Job: join a drone's landing skid to the socket under its frame. Two of these stand on each skid, leaning 20° from vertical, seen from the front.

All distances run along the part's axis from the skid's axis. The skid is a 30 mm tube. A clamp there grips a round of 30 mm and has an M4 cross bolt at 42 mm, pointing across the drone. The socket's bore is 30.15 mm; it starts at 398.7 mm and ends on a shoulder at 446.7 mm, with an M4 cross bolt at 410.7 mm, pointing fore and aft.

The worst case is a 3 g landing of 29 kg on one skid, which puts 640 N upward on the front one of its two supports. Wet grass, -40 to 50 °C. Yearly need: 400. Weight matters, and so does price.

Both ends grip a 30 mm round, so this is a tube and only wall and material are open. The landing force has a lever of 398.7 x sin 20° = 136 mm at the socket's mouth, which makes 87 N m. A 1 mm wall has a section modulus of 639 mm³, so bending makes 137 MPa, and the push along the leg adds 7. Aluminium 7075-T6 bears that more than three times over, and a leg weighs about 110 g. Carbon would be lighter but dearer.

The tube is sawn to 431 mm, cross-drilled in a jig and painted. Its top meets the socket's shoulder. Its foot stops 15.5 mm from the skid's axis, 0.5 mm clear of the skid, so the clamp seats on both tubes without the ends fighting.

Both holes are 4.5 mm. The upper one runs fore and aft, which puts it on the neutral axis of the landing load. The lower one lies across, but there the moment is only about 9 N m.

CAD program (OpenSCAD, mm):

```openscad
// Leg.

$fn = 96;

ARM_Z = 484;
BLOCK_H = 60;
PLATE_T = 2;
LOWER_Z = ARM_Z - BLOCK_H / 2 - PLATE_T;
LEG_SPLAY = 20;
LEG_D = 30;
LEG_WALL = 1;
BOOT_R = 21;
LEG_REACH = (LOWER_Z - BOOT_R) / cos(LEG_SPLAY);
SOCKET_BOLT = 48;
LEG_START = 15.5;
LEG_END = LEG_REACH - 12;
TEE_BOLT = 42;
CLEAR_M4 = 4.5;
eps = 0.1;

// Drills through both walls at height z, along y turned by angle about the leg.
module cross_hole(z, d, angle = 0) {
    translate([0, 0, z])
        rotate([90, 0, angle])
            cylinder(d = d, h = LEG_D + 2 * eps, center = true);
}

module leg() {
    difference() {
        translate([0, 0, LEG_START])
            linear_extrude(LEG_END - LEG_START)
                difference() {
                    circle(d = LEG_D);
                    circle(r = LEG_D / 2 - LEG_WALL);
                }
        cross_hole(LEG_REACH - SOCKET_BOLT, CLEAR_M4);
        cross_hole(TEE_BOLT, CLEAR_M4, 90);
    }
}

leg();
```
